Two opposed tapered roller bearings carry the bevel pinion shaft of a servo gearmotor, and this part keeps their inner rings apart. Measured from the shaft's shoulder, the facing ends of those rings lie at 12 and 27 mm; each end face is 24 mm across outside and 19 mm inside, where the ring's bore is chamfered, and the shaft between them is 17.012 mm. A nut on M12 × 1 clamps the whole row against the shoulder, while the outer rings are held in the housing with their backs towards each other, so the distance set here decides the preload. It turns with the shaft at up to about 1,150 rpm in oil, which must reach both bearings from between them. The yearly quantity is 2,000.

The length is what matters, since it sets the bearing preload. A shorter sleeve lets the nut draw the inner rings together and tightens both bearings. The sleeve is therefore turned from C45, parted off and ground to length, nominally 15 mm.

Its bore is 17.1 mm, 0.09 mm over the shaft, so it slides on and does not disturb the ground seat. The outside is 22 mm, within the 24 mm faces of the rings, which leaves the rollers and the oil's way free.

One end has 0.3 mm chamfers, inside and outside, to lead it on. That end has the smallest contact, as the inner ring's face begins only at 19 mm: π / 4 × (21.4² − 19²) = 76 mm². Each 10 kN of nut force presses it with 131 MPa, which C45 bears without hardening.

The model, in FreeCAD:

```python
"""Bearing sleeve. z = 0 is its end 12 mm from the shaft's shoulder; TAPER_FROM is that shoulder and TAPER_TO the far end of the second inner ring, both from the apex of the bevel gears' cones."""

import FreeCAD as App
import Part
from FreeCAD import Vector

SPACER_CHAMFER = 0.3
TAPER_BEARING = (17, 40, 13.25)
CONE_W = 12
TAPER_FROM, TAPER_TO = 53, 92
SLEEVE_D = 22


def half_section(points):
    """The face of a round piece's half section, from (radius, z) points."""
    corners = [Vector(r, 0, z) for r, z in points]
    return Part.Face(Part.makePolygon(corners + corners[:1]))


def ring(bore, outside, length, chamfer):
    """A ring that is chamfered at z = 0, the end that goes on first."""
    outer = [(outside / 2 - chamfer, 0), (outside / 2, chamfer), (outside / 2, length)]
    inner = [(bore / 2 + chamfer, 0), (bore / 2, chamfer), (bore / 2, length)]
    return half_section(outer + inner[::-1]).revolve(Vector(0, 0, 0), Vector(0, 0, 1), 360)


BEARING_SLEEVE = (TAPER_BEARING[0] + 0.1, SLEEVE_D, TAPER_TO - TAPER_FROM - 2 * CONE_W)

result = ring(*BEARING_SLEEVE, SPACER_CHAMFER)
Part.show(result)
```
